- Closes the rear of a stepper motor, carries the rear bearing and houses the angle sensor. Datum: the stator's rear face, x rearwards, z up.
- Stator: 42.3 mm square, seat 38.5 H7 and 1.2 mm deep, coil ends to x = 2.3. Air gap 0.1 mm.
- Bearing 5 × 16 × 5 mm from x = 4. A wave spring behind it needs 0.7 mm of room and pushes it forward with an estimated 21 N.
- A magnet holder 7.8 mm in diameter turns from x = 9.2 to 13.5.
- Sensor board: front face at x = 17, 32 mm wide, z −7 to +10, M2.5 screws at y ±13.
- Cap at x = 22.5. Four M3 tie screws pass on a 31 mm square.
- Four motor leads with a plug of 9.8 × 4.5 mm, and the sensor's cable, leave upwards. A slit TPU bush, 12 × 6 mm with a flange of 13.2 × 7.2 mm, is pressed in from the rear and guards the leads where they leave the coils' room.
- Controller above: M2.5 screws at x = 7, y ±11.5.
- 3,000 a year.

The housing needs two rooms, one for coils and one for the sensor, with the bearing between them. Die-cast A380 forms both from either side and leaves a bulkhead 2.5 mm thick, or 2 mm behind the bearing. The 38.5 js7 spigot and the 16 mm bearing seat are turned in one chucking, because together they centre the rotor in its 0.1 mm gap.

The seat runs to x = 9.7, which leaves the spring its 0.7 mm behind the bearing. A 10 mm hole in the bulkhead clears the magnet holder.

The sensor board stands on two bosses that rise from the bulkhead to x = 17. A window of 11.6 × 5.6 mm above the bearing lets the motor's plug pass with its contacts already crimped. The bush, 0.4 mm larger each way, then grips in it and keeps the leads off the cast edge. A notch about 22 mm wide, open to the rear, leads both cables up.

The tie screws get plain 3.4 mm holes, so they don't fight the spigot over centring. The outside tapers 0.8° for the die.

The model, in build123d:

```python
"""Rear housing."""

import functools
import math
from build123d import *

STOCK = 0.4  # machining stock on the die castings
LEAD_IN, CAST_RADIUS = 0.3, 0.6
PITCH = {1.6: 0.35, 2: 0.4, 2.5: 0.45, 3: 0.5, 7: 1}
PLUS_X = (1, 0, 0)
MINUS_X = (-1, 0, 0)
DOWN = (0, 0, -1)
MOTOR_WIDTH = 42.3
SHIELD_CHAMFER = 4
MOTOR_HOLES = [(y, z) for y in (-15.5, 15.5) for z in (-15.5, 15.5)]
SHIELD_LENGTH = 10
STACK_LENGTH = 29.5
REAR_LENGTH = 22.5
REAR_DRAFT = 0.8
REAR_X = SHIELD_LENGTH + STACK_LENGTH
MOTOR_TOP = MOTOR_WIDTH / 2
SPIGOT_D, SPIGOT_LENGTH, COIL_ROOM = 38.5, 1, 36  # the spigots, js7 in the stator's H7 seats, centre the rotor in its air gap
MOTOR_BEARING, BEARING_BOSS, BEARING_LIP = (5, 16, 5), 20.5, 10  # 625
REAR_BEARING_X = 4
WAVE_GAP = 0.7
BULKHEAD = 2
ENCODER_X = 17
ENCODER_SCREWS = (-13, 13)
CABLE_NOTCH, LEAD_WINDOW = 21, (0, 13.7, 11.6, 5.6)  # the window lets the motor's plug pass
FRAME_SCREW_X, FRAME_SCREW_Y = (6, 46.5), 11.5


def tan(degrees):
    return math.tan(math.radians(degrees))


def across(x):
    """The plane square to the axis at x."""
    return Plane.YZ.offset(x)


def outline(points, plane=Plane.XY, radius=0):
    """A polygon, rounded all round by radius, or at each point that has a radius as its third number."""
    with BuildSketch(plane) as sketch:
        with BuildLine():
            Polyline(*(point[:2] for point in points), close=True)
        make_face()
        if radius:
            fillet(sketch.vertices(), radius)
        for u, v, corner in (point for point in points if point[2:]):
            fillet(sketch.vertices().sort_by_distance((u, v, 0))[0], corner)
    return sketch.sketch


def both_sides(half):
    return [*half, *((-y, z) for y, z in reversed(half))]


def chamfered_square(width, corner):
    a, b = width / 2, width / 2 - corner
    return both_sides([(b, -a), (a, -b), (a, b), (b, a)])


def turn(points, mode=Mode.ADD, at=(0, 0, 0), along=PLUS_X):
    """Revolves a half section, given as (distance along the axis, diameter) or (distance, diameter, corner radius)."""
    axis = Plane(at, z_dir=along)
    plane = Plane(at, x_dir=along, z_dir=axis.x_dir)
    revolve(outline([(x, d / 2, *corner) for x, d, *corner in points], plane), Axis(at, along), mode=mode)


def post(at, along, d, length, draft=0, mode=Mode.ADD, tip=0):
    """A boss, pin or cored hole that narrows by its draft and is rounded at its tip."""
    end = (length, d - 2 * length * tan(draft))
    turn([(0, 0), (0, d), (*end, tip) if tip else end, (length, 0)], mode, at, along)


def drill(at, along, d, depth):
    turn([(-1, 0), (-1, d), (depth, d), (depth + d / 2 / tan(59), 0)], Mode.SUBTRACT, at, along)


def tap(at, along, d, thread, depth=None):
    if depth:
        drill(at, along, d - PITCH[d], depth)
    turn([(-1, 0), (-1, d), (thread, d), (thread, 0)], Mode.SUBTRACT, at, along)


def motor_outline(x, corner=SHIELD_CHAMFER):
    return outline(chamfered_square(MOTOR_WIDTH, corner), across(x), 1.5)


REAR_SEAT = (REAR_BEARING_X - 0.5, REAR_BEARING_X + MOTOR_BEARING[2] + WAVE_GAP)
BULKHEAD_X = (REAR_SEAT[1] - 0.5, REAR_SEAT[1] + BULKHEAD)


@functools.cache
def rear_housing_casting():
    """x = 0 on the stator. The bulkhead carries the bearing; the encoder's room lies behind it."""
    with BuildPart() as housing:
        extrude(motor_outline(-STOCK), REAR_LENGTH + STOCK, dir=PLUS_X, taper=REAR_DRAFT)
        post((-STOCK, 0, 0), MINUS_X, SPIGOT_D + 0.9, SPIGOT_LENGTH - STOCK, 5)
        front = BULKHEAD_X[0]
        turn([(-SPIGOT_LENGTH, 0), (-SPIGOT_LENGTH, COIL_ROOM), (front, COIL_ROOM - 0.9, 1.2), (front, BEARING_BOSS + 0.6, 1.2),
              (REAR_SEAT[0], BEARING_BOSS), (REAR_SEAT[0], MOTOR_BEARING[1] - 0.6), (REAR_SEAT[1] - STOCK, MOTOR_BEARING[1] - 1.2, CAST_RADIUS), (REAR_SEAT[1] - STOCK, BEARING_LIP + 0.3),
              (BULKHEAD_X[1], BEARING_LIP), (BULKHEAD_X[1], COIL_ROOM, CAST_RADIUS), (REAR_LENGTH, COIL_ROOM + 1), (REAR_LENGTH, 0)], Mode.SUBTRACT)
        for y in ENCODER_SCREWS:
            post((BULKHEAD_X[1], y, 0), PLUS_X, 6, ENCODER_X - BULKHEAD_X[1], 3)
        # Ways for the motor's leads and the encoder's cable
        with BuildSketch(across(REAR_LENGTH)):
            with Locations((0, MOTOR_TOP - 3)):
                RectangleRounded(CABLE_NOTCH + 0.8, 14, 1.5)
        extrude(amount=BULKHEAD_X[1] - REAR_LENGTH, taper=2, mode=Mode.SUBTRACT)
        with BuildSketch(across(BULKHEAD_X[1])):
            with Locations(LEAD_WINDOW[:2]):
                RectangleRounded(*LEAD_WINDOW[2:], 0.8)
        extrude(amount=-BULKHEAD - 1.5, taper=3, mode=Mode.SUBTRACT)
    return housing.part


seat, spigot = MOTOR_BEARING[1], SPIGOT_D
with BuildPart() as housing:
    add(rear_housing_casting())
    turn([(-SPIGOT_LENGTH, spigot - 2 * LEAD_IN), (LEAD_IN - SPIGOT_LENGTH, spigot), (0, spigot), (0, 70), (-SPIGOT_LENGTH, 70)], Mode.SUBTRACT)
    turn([(REAR_SEAT[0], 0), (REAR_SEAT[0], seat + 2 * LEAD_IN), (REAR_SEAT[0] + LEAD_IN, seat), (REAR_SEAT[1], seat), (REAR_SEAT[1], 0)], Mode.SUBTRACT)
    for y, z in MOTOR_HOLES:
        drill((0, y, z), PLUS_X, 3.4, REAR_LENGTH)
    for y in ENCODER_SCREWS:
        tap((ENCODER_X, y, 0), MINUS_X, 2.5, ENCODER_X - BULKHEAD_X[0])
    for y in (-FRAME_SCREW_Y, FRAME_SCREW_Y):
        tap((FRAME_SCREW_X[1] - REAR_X, y, MOTOR_TOP), DOWN, 2.5, 4.8, 5.6)

result = housing.part
```
